A removable steel tow hitch hangs under a short aluminium beam on a rover. This part joins the two.

Datum: centre of the beam's underside at its free end; x outward.

- The beam is 64 mm square 6061 tube, horizontal, running inward from x 0. Its underside is free for 140 mm.
- The hitch has a flat top plate with four holes for M10 bolts, at x +48 and −82 mm, 47 mm to each side of the beam's centre.
- The tow ball lies 174 mm below the datum and is pulled with 3,500 N, outward or inward.
- A spanner must reach the bolt heads beside the beam.
- Outdoors in mud. One per rover, ten a year.

A flat plate welded under the beam is enough. The pull makes 3,500 × 0.174 = 609 N m, which the two bolt rows, 130 mm apart, turn into 4.7 kN each. The outer row hangs 48 mm beyond the beam's end, so the plate bends there with 225 N m. At 120 mm wide and 12 mm thick it sees 78 MPa, under the 105 MPa or so of welded 6061. An 8 mm plate would see 176 MPa.

Its length is 190 mm, with 112 mm of it under the beam for long side welds. The holes are 11 mm. An M10 head stands about 6 mm clear of the beam's side.

It is laser-cut from 6061-T6 with its holes and 10 mm corners, and welded bare.

CAD program (FreeCAD, mm):

```python
"""Hitch flange. The origin is the plate's centre, 17 mm inward of the brief's datum and 6 mm below it; x points outward."""

import FreeCAD as App
import Part
from FreeCAD import Vector


def grid(x, y):
    return [(x, y), (-x, y), (-x, -y), (x, -y)]


CLEAR = {3: 3.4, 4: 4.5, 5: 5.5, 6: 6.6, 8: 9, 10: 11, 16: 17, 20: 21}
HITCH_PLATE = (190, 120)
HITCH_BOLTS = grid(65, 47)
HITCH_FLANGE_T = 12


def drill(shape, spots, d, z0=-50, z1=50):
    return shape.cut([Part.makeCylinder(d / 2, z1 - z0, Vector(x, y, z0)) for x, y in spots])


def plate(x, y, r, thickness, *holes):
    """A flat piece, centred on z = 0; each of holes is (spots, diameter)."""
    flat = Part.makeBox(x, y, thickness, Vector(-x / 2, -y / 2, -thickness / 2))
    corners = [e for e in flat.Edges if e.BoundBox.ZLength > thickness / 2]
    flat = flat.makeFillet(r, corners)
    for spots, d in holes:
        flat = drill(flat, spots, d)
    return flat


result = plate(*HITCH_PLATE, 10, HITCH_FLANGE_T, (HITCH_BOLTS, CLEAR[10]))
Part.show(result)
```
